A prosthetic knee stops straight against a rubber bumper, and this screw carries the bumper and sets where it stops. Heights in mm from the top of the bridge it screws into.
- Bridge: 7 thick, threaded M8 × 1, with a 10 mm countersink on top.
- Above the bridge there is a round nook, 22 across, with a radius of 1.5 where its wall meets the bridge.
- Bumper: 19 across, 3.5 thick, with a foot bead 19.8 across and 1.1 high, and a 3.2 hole through its middle. It must be held without glue and be renewable.
- The bumper's top stands at 6.1 as set, and must adjust 0.5 down and 1 up.
- A brass-tipped screw presses on the thread from the side, 4 below the bridge's top.
- Load: 2.6 kN on the bumper at every step.
- The key comes from above, through the bumper.
- 1,000 a year; sweat and rain.

Sweat and a thread that is adjusted for years call for 420 stainless, turned and hardened.

The head is 21.4 mm across, which leaves 0.3 mm a side to turn in the nook. A cup 2 mm deep holds the bumper for more than half its height, so most of the rubber cannot spread, and 1.5 mm stands proud of the rim. At the cup's floor a groove of 19.8 mm takes the bead under a lip of 0.5 mm a side: it snaps in and can be prised out.

The floor is 2.1 mm thick. With the 3.5 mm bumper that puts the head 0.5 mm above the bridge as set, which is the downward travel asked for. The shank keeps its full diameter up to the head and flares into it by 0.8 mm, inside the countersink; a thread relief there would be the weakest neck. A 2.5 mm hex socket opens in the cup's floor, under the bumper's hole.

The part in build123d (millimetres):

```python
"""Level screw. z is up, from the underside of its head, which stands 0.5 above the bridge's top as set."""

import cmath
import math
from collections import namedtuple
from build123d import *

Eye = namedtuple("Eye", "x z r")  # a circle that an outline wraps round; hollow if r is negative


def toward(p, length, degrees):
    return (p[0] + length * math.cos(math.radians(degrees)), p[1] + length * math.sin(math.radians(degrees)))


LEAD_IN = 0.3  # chamfer at bores and shaft ends
CHIP_ROOM = 0.3  # under a broached key socket
LEVEL_D = 8
LEVEL_L = 8.5
LEVEL_HEAD_D = 21.4
LEVEL_HEAD_T = 4.1
LEVEL_CUP = 2
LEVEL_KEY = 2.5
LEVEL_ROOT = 0.8
LEVEL_EDGE = 1.2
BUMPER_D = 18.8
BEAD_D = BUMPER_D + 1
BEAD_H = 1.1
POINT = math.tan(math.radians(31))  # a drill point's height for each mm of radius
ON_FLOOR = (Align.CENTER, Align.CENTER, Align.MIN)


def outline(corners):
    """A face of lines and arcs, anticlockwise: (x, z) is a sharp corner, (x, z, r) a rounded one, an Eye a circle to wrap."""
    spots = [(complex(*c[:2]), c.r if isinstance(c, Eye) else 0) for c in corners]
    ways = [(q - p) / abs(q - p) * cmath.exp(-1j * math.asin((s - r) / abs(q - p))) for (p, r), (q, s) in zip(spots, spots[1:] + spots[:1])]
    bends = []
    for corner, (centre, r), way_in, way_out in zip(corners, spots, ways[-1:] + ways, ways):
        turn = cmath.phase(way_out / way_in)
        if r:
            turn %= math.copysign(math.tau, r)
        elif len(corner) == 3:
            r = math.copysign(corner[2], turn)
            centre += way_in * r * (1j - math.tan(turn / 2))
        bends.append([centre - 1j * way_in * r * cmath.exp(1j * turn * k) for k in (0, 0.5, 1)])
    edges = []
    for bend, following in zip(bends, bends[1:] + bends[:1]):
        start, middle, end, onward = [(p.real, p.imag) for p in (*bend, following[0])]
        if math.dist(start, end) > 1e-6:
            edges.append(Edge.make_three_point_arc(start, middle, end))
        if math.dist(end, onward) > 1e-6:
            edges.append(Edge.make_line(end, onward))
    return Face(Wire(edges))


def side_view(corners):
    return Plane.XZ * outline(corners)


def round_stock(d, z0, z1, mode=Mode.ADD):
    with Locations((0, 0, z0)):
        Cylinder(d / 2, z1 - z0, align=ON_FLOOR, mode=mode)


def bore(d, z0, z1):
    round_stock(d, z0, z1, Mode.SUBTRACT)


def drilled(d, depth):
    """A hole with its drill point, down from z = 0."""
    return Solid.revolve(side_view([(0, -depth - POINT * d / 2), (d / 2, -depth), (d / 2, 0), (0, 0)]), 360, Axis.Z)


def hexagon(across):
    return outline([toward((0, 0), across / math.sqrt(3), 60 * k) for k in range(6)])


def hex_socket(key, depth, pilot=True):
    """A hexagon down from z = 0; a broached one has its pilot hole and chip room."""
    socket = Solid.extrude(hexagon(key), (0, 0, -depth))
    return socket + drilled(key, depth + CHIP_ROOM) if pilot else socket


def rims(part, *spots):
    """The circular edges about z at each (diameter, z)."""
    return [e for e in part.edges().filter_by(GeomType.CIRCLE) for d, z in spots if abs(e.radius - d / 2) < 1e-4 and (e.arc_center - Vector(0, 0, z)).length < 1e-4]


with BuildPart() as screw:
    round_stock(LEVEL_HEAD_D, 0, LEVEL_HEAD_T)
    round_stock(LEVEL_D, -LEVEL_L, 0)
    chamfer(rims(screw, (LEVEL_D, 0)), LEVEL_ROOT)
    chamfer(rims(screw, (LEVEL_D, -LEVEL_L)), 2 * LEAD_IN)
    chamfer(rims(screw, (LEVEL_HEAD_D, 0)), LEVEL_EDGE)
    bore(BUMPER_D, LEVEL_HEAD_T - LEVEL_CUP, LEVEL_HEAD_T)
    bore(BEAD_D, LEVEL_HEAD_T - LEVEL_CUP, LEVEL_HEAD_T - LEVEL_CUP + BEAD_H)
    chamfer(rims(screw, (BUMPER_D, LEVEL_HEAD_T)), LEAD_IN)
    add(Pos(0, 0, LEVEL_HEAD_T - LEVEL_CUP) * hex_socket(LEVEL_KEY, LEVEL_KEY), mode=Mode.SUBTRACT)

result = screw.part
```
